Cover for the signal box on a robot tool; it also carries the box's sockets. Sizes in mm from the centre of the joint face.
- Box: 131 × 45 outside, opening 106 × 32. Its O-ring lies on a 112 × 38 line and needs a flat face. Four M5 × 20 cap screws at 122 × 36 must enter the box 9 deep.
- Two sockets facing outward: M20 × 1.5 mounts, 10 long, O-ring in a 20.5 recess 2 deep, hexagons 25.4 across flats.
- One socket facing along the box: M14 × 1, 8 long, O-ring in a 15 recess 2 deep, 17.5 across.
- A circuit board, 44 × 31, on M2.5 standoffs at 37 × 24. Its number switches must be readable through a window, 46 × 24 × 6.35, held by M3 × 12 screws at 39.5 × 17.5 and sealed with 1.5 cord.
- One M2.5 cable tie mount.
- IP65, weld spatter.
- 400 a year.

The sockets need long metal threads, and the spatter rules out thin plastic, so I mill the cover from 6061 bar and anodise it.

The end socket sets the thickness. Its O-ring recess, centred 10 from the joint, leaves 2.5 mm on that side and 1.5 on the outer one in a cover 19 thick. A pocket, 106 × 34 and 9 deep, houses the board and leaves 10 of metal, just the length of the M20 mounts. The end wall is 12.5 thick, and the socket's M14 hole runs through it into the pocket for the leads.

The M20 sockets stand at −45 and −8.5 along the cover, which leaves at least 7 between their hexagons however they end up turned. The window follows at +30.5, over a 33 × 14 opening, with its seal in a groove 1.2 deep.

The corners are cut back to 11 thick, so the 20 mm screws enter the box by 9 and their heads stay 3 below the outer face. The joint face stays flat, since the box has the groove.

CAD program (CadQuery, mm):

```python
"""Signal cover."""

from math import radians, tan
import cadquery as cq

CLEAR = {2.5: 2.7, 3: 3.4, 5: 5.5, 6: 6.6, 10: 11}
M3_HOLE = (3, 0.5, 6.7, 7.6)
M25_HOLE = (2.5, 0.45, 7, 7.8)
EDGE = 0.5
GROOVE_W = 2
GROOVE_DEPTH = 1.2
BOX_W = 131
BOX_H = 45
CAVITY_W = 106
CAVITY_R = 8
COVER_TIE = (-27, -9)
MOUNT_HOLE = (2.5, 0.45, 4.5, 5.3)
COVER_T, NOOK, NOOK_R, NOOK_Z = 19, 10, 4, 11
COVER_SCREWS = (122, 36)
COVER_POCKET, COVER_POCKET_H = 9, 34  # with room for a socket wrench on the standoffs
WINDOW_X = 30.5
WINDOW_SCREWS = (39.5, 17.5)
OPENING, WINDOW_SEAL = (33, 14, 4.5), (37, 18, 6.5)
POWER_X, BUS_X = -45, -8.5
MINI_MOUNT = 20
MINI_SEAL = 20.5
MINI_TAIL = 10
M20_HOLE = (MINI_MOUNT, 1.5, MINI_TAIL + 3, 15.5)
M12_Z = 10
M12_MOUNT = 14
M12_SEAL = 15
M12_TAIL = 8
M14_HOLE = (M12_MOUNT, 1, M12_TAIL + 2, 15)
BOARD_X = 24
BOARD_SCREWS = (37, 24)
COVER_END = cq.Plane(origin=(BOX_W / 2, 0, M12_Z), xDir=(0, 1, 0), normal=(1, 0, 0))


def tapped(d, pitch, length, depth):
    """A blind hole with its thread at the major diameter."""
    r = (d - pitch) / 2
    return (
        cq.Workplane("XZ")
        .polyline([
            (0, 0),
            (d / 2, 0),
            (d / 2, -length),
            (r, -length),
            (r, -depth),
            (0, -depth - r * tan(radians(20))),  # the point of a 140 degree drill
        ])
        .close()
        .revolve(360, (0, 0, 0), (0, 1, 0))
    )


def tapped_up(*size):
    """A tapped hole that goes up from z = 0."""
    return tapped(*size).rotate((0, 0, 0), (1, 0, 0), 180)


def rounded_block(length, width, radius, height):
    """A block on z = 0 with rounded upright edges."""
    return (
        cq.Workplane("XY")
        .box(length, width, height, centered=(True, True, False))
        .edges("|Z")
        .fillet(radius)
    )


def seal_groove(length, width, radius):
    outer = rounded_block(length + GROOVE_W, width + GROOVE_W, radius + GROOVE_W / 2, GROOVE_DEPTH)
    inner = rounded_block(length - GROOVE_W, width - GROOVE_W, radius - GROOVE_W / 2, GROOVE_DEPTH)
    return outer.cut(inner)


def cover_outline():
    return (
        cq.Workplane("XY")
        .box(BOX_W, BOX_H, NOOK_Z, centered=(True, True, False))
        .edges("|Z")
        .chamfer(EDGE)
    )


def cover_top():
    """The full height, with cut-outs for the heads of the cover's screws."""
    return (
        cq.Workplane("XY")
        .box(BOX_W, BOX_H - 2 * NOOK, COVER_T, centered=(True, True, False))
        .union(
            cq.Workplane("XY").box(BOX_W - 2 * NOOK, BOX_H, COVER_T, centered=(True, True, False))
        )
        .edges("|Z")
        .edges("not (<X or >X or <Y or >Y)")
        .fillet(NOOK_R)
        .edges("|Z")
        .edges("<X or >X or <Y or >Y")
        .chamfer(EDGE)
        .faces(">Z")
        .edges()
        .chamfer(EDGE)
    )


cover = cover_outline().union(cover_top())
cover = cover.cut(rounded_block(CAVITY_W, COVER_POCKET_H, CAVITY_R, COVER_POCKET))

# window
cover = cover.cut(rounded_block(*OPENING, COVER_T).translate((WINDOW_X, 0, 0)))
cover = cover.cut(seal_groove(*WINDOW_SEAL).translate((WINDOW_X, 0, COVER_T - GROOVE_DEPTH)))

# power and bus connectors
for x in (POWER_X, BUS_X):
    cover = cover.cut(tapped(*M20_HOLE).translate((x, 0, COVER_T)))
    cover = cover.cut(
        cq.Workplane("XY", origin=(x, 0, COVER_T)).circle(MINI_SEAL / 2).extrude(-GROOVE_W)
    )

# screws
cover = cover.cut(
    cq.Workplane("XY").rarray(*COVER_SCREWS, 2, 2).circle(CLEAR[5] / 2).extrude(COVER_T)
)
window_hole = tapped(*M3_HOLE).val()
cover = cover.cut(
    cq.Workplane("XY", origin=(WINDOW_X, 0, COVER_T))
    .rarray(*WINDOW_SCREWS, 2, 2)
    .eachpoint(lambda loc: window_hole.moved(loc))
)
board_hole = tapped_up(*M25_HOLE).val()
cover = cover.cut(
    cq.Workplane("XY", origin=(BOARD_X, 0, COVER_POCKET))
    .rarray(*BOARD_SCREWS, 2, 2)
    .eachpoint(lambda loc: board_hole.moved(loc))
)
cover = cover.cut(tapped_up(*MOUNT_HOLE).translate((*COVER_TIE, COVER_POCKET)))

# connector in the end
cover = cover.cut(cq.Workplane(obj=tapped(*M14_HOLE).val().moved(COVER_END.location)))
cover = cover.cut(cq.Workplane(COVER_END).circle(M12_SEAL / 2).extrude(-GROOVE_W))

result = cover
```
